A refrigerator door of 16 kg turns on two upright pins. Yours is the upper one. It hangs from a fixed steel plate, 3 mm thick, with an 8.2 mm hole. The plate's underside is the datum.

In the door sits a plastic bush. Its top is 3 mm below the datum. A round recess, 15.8 mm across at its floor, goes down to 7 mm, and an 8.2 mm bore runs from there to 15 mm. Below it a 15 mm hole is free down to 28 mm. The door can lift by 3 mm. Above the plate there are 36 mm of room.

The pin takes about 95 N sideways, from the door's weight and a 60 N pull on its handle while it is locked. It carries no weight. Fitters must be able to move it to a second hole when they rehang the door. The air is that of a normal room; we need 1,000 a year.

The bore asks for an 8 mm pin, and the same diameter gives an M8 thread through the plate. A lock nut on top makes the pin easy to move to the other hole.

Between them is a hexagon collar, 13 mm across flats and 3 mm high. It seats against the plate and gives a spanner its grip. Its corners measure 15 mm, so it enters the 15.8 mm recess when the door lifts, and still clears the recess floor by 1 mm.

The pin reaches 23 mm below the plate, 8 mm beyond the bore, and keeps 2 mm of room at full lift. Its tip is chamfered to find the bush. The weakest section is the 6.2 mm thread relief: 95 N x 15 mm gives 61 MPa there.

I turn it at both ends from C45 hexagon bar, which leaves the collar's flats as they come. A relief at the thread's root lets the collar seat squarely. It is zinc-plated.

The model, in FreeCAD:

```python
"""Hinge pin, drawn upside down: z = 0 is the plate's underside, and z points down into the door."""

import math

import FreeCAD as App
import Part
from FreeCAD import Vector

PIN_D, PIN_L, COLLAR_AF, COLLAR_H, STUB_L, RELIEF = 8, 20, 13, 3, 13, (6.2, 2.5)


def hexagon(flats, z):
    radius = flats / 2 / math.cos(math.radians(30))
    points = [Vector(radius * math.cos(math.radians(60 * i)),
                     radius * math.sin(math.radians(60 * i)), z[0]) for i in range(6)]
    face = Part.Face(Part.makePolygon(points + points[:1]))
    return face.extrude(Vector(0, 0, z[1] - z[0]))


def turned(profile):
    """Points (radius, z) revolved about z."""
    points = [Vector(x, 0, z) for x, z in profile]
    face = Part.Face(Part.makePolygon(points + points[:1]))
    return face.revolve(Vector(0, 0, 0), Vector(0, 0, 1), 360)


r, tip = PIN_D / 2, COLLAR_H + PIN_L
pin = turned([(0, -STUB_L), (r - 0.8, -STUB_L), (r, 0.8 - STUB_L), (r, -RELIEF[1]),  # M8
              (RELIEF[0] / 2, -RELIEF[1]), (RELIEF[0] / 2, 0), (r, 0), (r, tip - 1), (r - 1, tip), (0, tip)])
collar = hexagon(COLLAR_AF, (0, COLLAR_H))

result = pin.fuse(collar).removeSplitter()
Part.show(result)
```
